We need the housing that carries the robot's tilting head. The datum is the wrist centre, where two pairs of mitre gears meet.

- Behind, at 220 mm: the roll reducer's output face, with a 100 mm recess and twelve M10 threads on a 138 mm circle.
- Near side, at 62: the bend reducer's fixed face, with a 92 mm recess and nine M10 screws on a 114 mm circle.
- Far side, at 56: a bearing stub with six M5 screws on a 64 mm circle.
- Bearings: 68 mm outside, from 37 to 58, behind and on the near side; 47 mm outside, from 35 to 51, on the far side.

The head has a 58 mm thick tube, centred 88 mm from the datum, that swings up and down to 127° from straight ahead. The load is 165 kg at 520 mm ahead, and the bend drive's peak is 2,650 N m. The gears run in grease. 1,000 a year.

The shape is a T: a neck back to the roll reducer and a cross hub for the bend axis, cast round one core so that the gears share a closed grease room.

The neck is squeezed from both sides. A 68 mm bearing must slide in through it, and the head's tube swings past outside. At 127° that tube comes within 41 mm of the centre line, where a round neck would be about 42 in radius. A flat is milled at 39 mm above and below, which leaves 2 mm there.

This is the weakest section, with 5 mm of wall under each flat. The drive's peak gives 2.65 × 10⁶ × 39 / 1.24 × 10⁶ = 83 MPa. Ductile iron bears that again and again; cast aluminium would be near its fatigue limit.

The rear flange is 178 mm across and 26 thick, faced behind for the screw heads. Spigots 4 mm high centre both reducers. All bearing seats are bored after casting, as the mitre gears depend on their squareness.

The model, in CadQuery:

```python
"""Wrist housing."""

import math
import cadquery as cq

FRONT, REAR, FAR, NEAR, UP, DOWN = (1, 0, 0), (-1, 0, 0), (0, 1, 0), (0, -1, 0), (0, 0, 1), (0, 0, -1)
CENTRE = [(0, 0)]
PITCH = {3: 0.5, 4: 0.7, 5: 0.8, 6: 1, 8: 1.25, 10: 1.5, 12: 1.75, 14: 2, 16: 2, 20: 2.5}
TAP_DRILL = {3: 2.5, 4: 3.3, 5: 4.2, 6: 5, 8: 6.8, 10: 8.5, 12: 10.2, 14: 12, 16: 14, 20: 17.5}
CLEARANCE = {3: 3.4, 4: 4.5, 5: 5.5, 6: 6.6, 8: 9, 10: 11, 12: 13.5, 14: 15.5, 20: 22}


def face(origin, normal, spin=0):
    return cq.Plane(origin, FAR if normal[0] else FRONT, normal).rotated((0, 0, spin))


def polar(radius, angle):
    return radius * math.cos(math.radians(angle)), radius * math.sin(math.radians(angle))


def radial(plane, radius, angle):
    """The face that looks outward from the plane's normal, at that angle."""
    origin = plane.toWorldCoords(polar(radius, angle))
    return cq.Plane(origin, plane.zDir * -1, origin - plane.origin)


def ring(circle, count):
    return [polar(circle / 2, (k + 0.5) * 360 / count) for k in range(count)]


def groups(circle, count, step):
    """Three groups of screws between a reducer's cranks, step degrees apart."""
    return [polar(circle / 2, middle + (k - (count - 1) / 2) * step) for middle in (60, 180, 300) for k in range(count)]


def holes(plane, at, d, depth, thread=0, thread_depth=0, reamed=False):
    """The plane and places of some holes, and the section of one."""
    r, point = d / 2, 0 if reamed else d / 2 / math.tan(math.radians(59))
    mouth = [(thread / 2, 1), (thread / 2, -thread_depth), (r, -thread_depth)] if thread else [(r, 1)]
    return plane, at, [(0, 1), *mouth, (r, -depth), (0, -depth - point)]


def tapped(plane, at, thread, depth):
    return holes(plane, at, TAP_DRILL[thread], depth + 2 * PITCH[thread], thread, depth)


def zero_hole(plane, d, depth):
    """An axis stands at its reference when a pin, or on the wrist a gauge with two pins, enters this hole in both its links."""
    return holes(plane, CENTRE, d, depth, reamed=True)


def grease_port(plane, at, depth):
    """M10x1 for a DIN 71412 nipple or a DIN 906 plug."""
    return holes(plane, at, 9, depth, 10, 10)


FOREARM = 1250
STOCK, DRAFT, LEAD_IN = 3, 1.5, 0.5  # on cast faces that are machined; on cast walls; on every seat and shaft end
EDGE_BREAK = 0.5  # on the cut edges that a hand meets
PLAY, FIT = 0.04, 0.01  # off each spigot's diameter; a bearing is so much tight on its shaft, and slides in its housing by as much
WRIST_PIN = 6
GROOVE_WIDTH = 4
GROOVE_DEPTH = 2.3
ROLL_CARRIER_AT, ROLL_RECESS = groups(138, 4, 22), 100  # hollow cycloidal reducer 220
BEND_CARRIER_AT, BEND_RECESS = groups(114, 3, 20), 92  # cycloidal reducer 200
SPIGOT = 4
BEND_BEARING_D, BEND_BEARING_WIDTH = 68, 21  # sealed double-row angular ball bearing 3008-2RS, 40 x 68 x 21
TWIST_BEARING_D = 47  # double-row angular ball bearing 3005, 25 x 47 x 16
CLIP_GROOVE_D, CLIP_SLOT = 71, 2.65  # for a bore circlip 68


def carrier_steps(recess, faced, *bores):
    return [(faced, 0), (recess - PLAY, -SPIGOT), *bores]


ROLL_X = 1030
NECK_D, WAIST_D, WRIST_FLANGE_D, WRIST_FLANGE = 92, 82, 178, 26
BEND_Y = -62
HUB_FAR = 56
BEND_JOURNAL = 37
CROSS_JOURNAL = 35
RELIEF_X, RELIEF_Z, RELIEF_D = -54, 39, 48  # flats on the neck: the cross tube clears them by 4 at the ends of the bend's range, and by 2 after the overrun
NECK_X = ROLL_X - FOREARM
MARK_LUG = face((NECK_X + WRIST_FLANGE / 2, 0, -WRIST_FLANGE_D / 2 + 4), DOWN)  # for the roll's zero mark
MARK_LUG_SIZE, MARK_LUG_HEIGHT = (16, 24, 4), 14
NECK = [(0, NECK_X - 7), (WRIST_FLANGE_D / 2, NECK_X - 7), (WRIST_FLANGE_D / 2, NECK_X + WRIST_FLANGE + 2), (NECK_D / 2, NECK_X + WRIST_FLANGE + 3.5, 12), (WAIST_D / 2, 0), (0, 0)]
WRIST_HUB = [(0, BEND_Y - 7), (72, BEND_Y - 7), (71, -36, 3), (NECK_D / 2, -35, 5), (NECK_D / 2, HUB_FAR + STOCK), (0, HUB_FAR + STOCK)]
WRIST_ROOM = [(0, -72), (31, -72), (31, 22, 8), (20, 28), (20, 62), (0, 62)]
NECK_OUT = face((NECK_X, 0, 0), REAR)
BEND_OUT = face((0, BEND_Y, 0), NEAR, 60)
HUB_FACE = face((0, HUB_FAR, 0), FAR)
WRIST_SEATS = [
    (NECK_OUT, carrier_steps(ROLL_RECESS, WRIST_FLANGE_D + 8, (BEND_BEARING_D + 0.4, -NECK_X - BEND_JOURNAL - BEND_BEARING_WIDTH), (BEND_BEARING_D + FIT, -NECK_X - BEND_JOURNAL), (65, -NECK_X - 24))),
    (BEND_OUT, carrier_steps(BEND_RECESS, 152, (BEND_BEARING_D + FIT, -BEND_Y - BEND_JOURNAL), (65, -BEND_Y - 18))),
    (HUB_FACE, [(NECK_D + 8, 0), (TWIST_BEARING_D + FIT, HUB_FAR - CROSS_JOURNAL), (44, 34)]),
    *[(face((RELIEF_X, 0, RELIEF_Z * way[2]), way), [(RELIEF_D, 0)]) for way in (UP, DOWN)],
]
CLIP_DEPTH = -BEND_Y - BEND_JOURNAL - BEND_BEARING_WIDTH
ROLL_GROOVE, BEND_GROOVE = (NECK_OUT, ROLL_RECESS + 2 * GROOVE_WIDTH), (BEND_OUT, 133)  # the bend carrier's screws come through from the grease, so its ring lies outside them
WRIST_LAND = face((NECK_X + WRIST_FLANGE, 0, 0), FRONT)
NECK_HOLES = holes(NECK_OUT, ROLL_CARRIER_AT, CLEARANCE[10], WRIST_FLANGE + 2)
BEND_CARRIER_HOLES = tapped(BEND_OUT, BEND_CARRIER_AT, 10, 18)
WRIST_TRUNNION_HOLES = tapped(HUB_FACE, ring(64, 6), 5, 12)
WRIST_GREASE = [face((0, -8 * way[2], (NECK_D / 2 + 1) * way[2]), way) for way in (UP, DOWN)]  # across the two mitre pairs
BEND_ZERO = 80  # between two of the case's screws
WRIST_RIM_HOLES = [
    *[grease_port(plane, CENTRE, 17) for plane in WRIST_GREASE],
    zero_hole(face((NECK_X + WRIST_FLANGE / 2, WRIST_FLANGE_D / 2, 0), FAR), WRIST_PIN, 8),
    zero_hole(radial(face((0, -48, 0), NEAR), 71.5, BEND_ZERO), WRIST_PIN, 6),
]
WRIST_HOLES = [NECK_HOLES, BEND_CARRIER_HOLES, WRIST_TRUNNION_HOLES, *WRIST_RIM_HOLES]


def outline(corners):
    """A polygon; a third number rounds that corner."""
    points = [corner[:2] for corner in corners]
    sketch = cq.Sketch().polygon([*points, points[0]])
    for x, y, radius in (corner for corner in corners if len(corner) == 3):
        sketch = sketch.reset().vertices(cq.selectors.NearestToPointSelector((x, y, 0))).fillet(radius)
    return sketch.reset()


def spin(profile, plane, at=CENTRE, angle=360):
    """Revolves (radius, height) corners about the plane's normal, at each place."""
    turned = cq.Workplane("XZ").placeSketch(outline(profile)).revolve(angle, (0, 0, 0), (0, 1, 0)).val()
    return cq.Workplane(plane).pushPoints(at).eachpoint(lambda place: turned.moved(place), True)


def has_lead_in(steps, k):
    """A step is chamfered where the face beside it is wide enough for the cutter."""
    return k > 0 and steps[k - 1][0] - steps[k][0] >= 18 or k == 1


def seat_profile(steps):
    """The section of what a seat takes away."""
    top = max(0, *(-depth for _, depth in steps)) + STOCK + 1
    profile, level = [(0, top)], top
    for k, (d, depth) in enumerate(steps):
        r, lead = d / 2, LEAD_IN * has_lead_in(steps, k)
        if not lead:
            profile += [(r, level), (r, -depth)]
        elif -depth < level:
            profile += [(r + lead, level), (r, level - lead), (r, -depth)]
        else:
            profile += [(r, level), (r, -depth - lead), (r - lead, -depth)]
        level = -depth
    return [*profile, (0, level)]


def mill(body, seats):
    for plane, steps in seats:
        body = body.cut(spin(seat_profile(steps), plane))
    return body


def cut_grooves(body, *grooves):
    for plane, circle in grooves:
        track = cq.Workplane(plane).circle((circle + GROOVE_WIDTH) / 2).circle((circle - GROOVE_WIDTH) / 2)
        body = body.cut(track.extrude(-GROOVE_DEPTH))
    return body


def back_face(body, plane, inside, outside, broken, height=5):
    inner, outer = inside / 2, outside / 2 + 1
    body = body.cut(spin([(inner, 0), (outer, 0), (outer, height), (inner, height)], plane))
    rim, (start, end) = outside / 2, broken
    corner = [(rim - EDGE_BREAK, 0), (rim + EDGE_BREAK, 0), (rim + EDGE_BREAK, -2 * EDGE_BREAK)]
    return body.cut(spin(corner, plane.rotated((0, 0, start)), angle=end - start))


def drill(body, patterns):
    for plane, at, profile in patterns:
        body = body.cut(spin(profile, plane, at))
    return body


def wrist_flange():
    """The flange stands edgewise in the mould: its far face falls by the draft to both sides of the parting."""
    reach, thick = 250, WRIST_FLANGE + 4.5
    eaves = thick - reach * math.tan(math.radians(DRAFT))
    gable = (
        cq.Workplane("XZ", origin=(NECK_X, 0, 0))
        .polyline([(-1, -reach), (eaves, -reach), (thick, 0), (eaves, reach), (-1, reach)])
        .close()
        .extrude(reach, both=True)
    )
    return cq.Workplane(face((NECK_X, 0, 0), FRONT)).circle(WRIST_FLANGE_D / 2).extrude(thick + 1).intersect(gable)


def mark_lug():
    width, height, radius = MARK_LUG_SIZE
    return (
        cq.Workplane(MARK_LUG)
        .placeSketch(cq.Sketch().rect(width, height).vertices().fillet(radius).reset())
        .extrude(MARK_LUG_HEIGHT, taper=DRAFT)
        .faces("<Z")
        .edges()
        .fillet(2)
    )


def wrist_casting():
    # the root between neck and hub is filleted
    root = cq.selectors.BoxSelector((-75, -50, -50), (-10, 50, 50), boundingbox=True)
    body = spin(NECK, face((0, 0, 0), FRONT)).union(spin(WRIST_HUB, face((0, 0, 0), FAR, 30))).edges(root).fillet(3)
    body = body.union(wrist_flange())
    for plane in WRIST_GREASE:
        body = body.union(spin([(0, -8), (11, -8), (10, 0, 1.5), (0, 0)], plane))
    body = body.union(mark_lug())
    body = body.cut(spin([(0, NECK_X - 9), (32, NECK_X - 9), (32, 6, 12), (0, 6)], face((0, 0, 0), FRONT)))
    return body.cut(spin(WRIST_ROOM, face((0, 0, 0), FAR)))


part = mill(wrist_casting(), WRIST_SEATS)
part = part.cut(cq.Workplane(BEND_OUT).workplane(offset=-CLIP_DEPTH).circle(CLIP_GROOVE_D / 2).extrude(CLIP_SLOT))
part = cut_grooves(part, ROLL_GROOVE, BEND_GROOVE)
part = back_face(part, WRIST_LAND, 120, WRIST_FLANGE_D, (-75, 255))  # the zero mark's lug shields the rest
part = (
    part.edges("%CIRCLE")
    .filter(lambda edge: abs(edge.Center().x - NECK_X) < 0.01 and edge.radius() > WRIST_FLANGE_D / 2 - 0.1)
    .chamfer(EDGE_BREAK)
)
result = drill(part, WRIST_HOLES)
```
